Where a rope leaves its winch, the flexible sheath round it has to push against the winch's housing, and a technician must be able to trim the sheath's position by 2 mm either way with his fingers and lock it. The housing offers an M6 thread 11 mm deep, in line with the rope, and a lock nut 3 mm thick; the sheath is 5 mm across, the rope 1.8 mm, and the sheath's PTFE liner should run on through the piece. Expect 545 N of push along the axis at the motor's limit. A cover 11 mm deep surrounds the spot with an opening 14 mm wide, through which the piece must be reached. Forty a year, for indoor use on the body.

Everything here is round and on one axis, so it is turned: thread and rope hole first, then the sheath's socket from the other end. The threaded part is 16 mm long with its relief. With 8 mm in the housing and 3 mm under the nut, there is room for the 2 mm of trim each way.

The barrel is 9 mm across, which passes the 14 mm opening, and 12 mm long, so its end stands clear of the 11 mm cover. Fingers can turn it there once it is loose, but the lock nut lies 8 mm inside the cover, where no spanner gets round it through the opening. So the piece as drawn misses the brief: to loosen or lock it, the technician has to take out the cover's two screws and slide the cover down the sheath. What must change is the nut: a long M6 nut, 10 mm across flats and 18 mm long, passes the opening and stands 7 mm out of the cover, where a spanner grips it. The threaded part must then be 15 mm longer, 31 mm in all, to keep the same trim. A 5.2 mm socket, 9 mm deep, takes the sheath, and its floor carries the push. From there a 2.5 mm bore leads rope and liner on.

The weakest section is the 4.6 mm relief behind the thread: 545 N on π/4 × (4.6² − 2.5²) = 11.7 mm² is 47 MPa. 7075-T6 carries that easily, and its thread stands repeated setting better than a softer alloy's. It is anodised.

The model, in FreeCAD:

```python
"""Sheath adjuster. An M6 adjuster, 2 mm each way; the sheath's end sits in its socket. The barrel is drawn smooth, and is to be knurled on the lathe."""

import FreeCAD as App
import Part
from FreeCAD import Vector

SHEATH_D = 5
ADJUSTER_L = 16
BARREL = (9, 12)
ADJUSTER_BORE = 2.5
RELIEF_D = 4.6
SHEATH_SOCKET = 9


def turned(profile):
    """A solid of revolution about z from (diameter, z) corners."""
    points = [Vector(d / 2, 0, z) for d, z in profile]
    face = Part.Face(Part.makePolygon(points + points[:1]))
    return face.revolve(Vector(0, 0, 0), Vector(0, 0, 1), 360)


(d, length), socket = BARREL, SHEATH_D + 0.2
adjuster = turned([(ADJUSTER_BORE, -ADJUSTER_L), (4.8, -ADJUSTER_L), (6, 0.6 - ADJUSTER_L), (6, -2), (RELIEF_D, -2), (RELIEF_D, 0), (d - 1, 0), (d, 0.5), (d, length - 0.5), (d - 1, length),
                   (socket, length), (socket, length - SHEATH_SOCKET), (ADJUSTER_BORE, length - SHEATH_SOCKET)])

result = adjuster
Part.show(result)
```
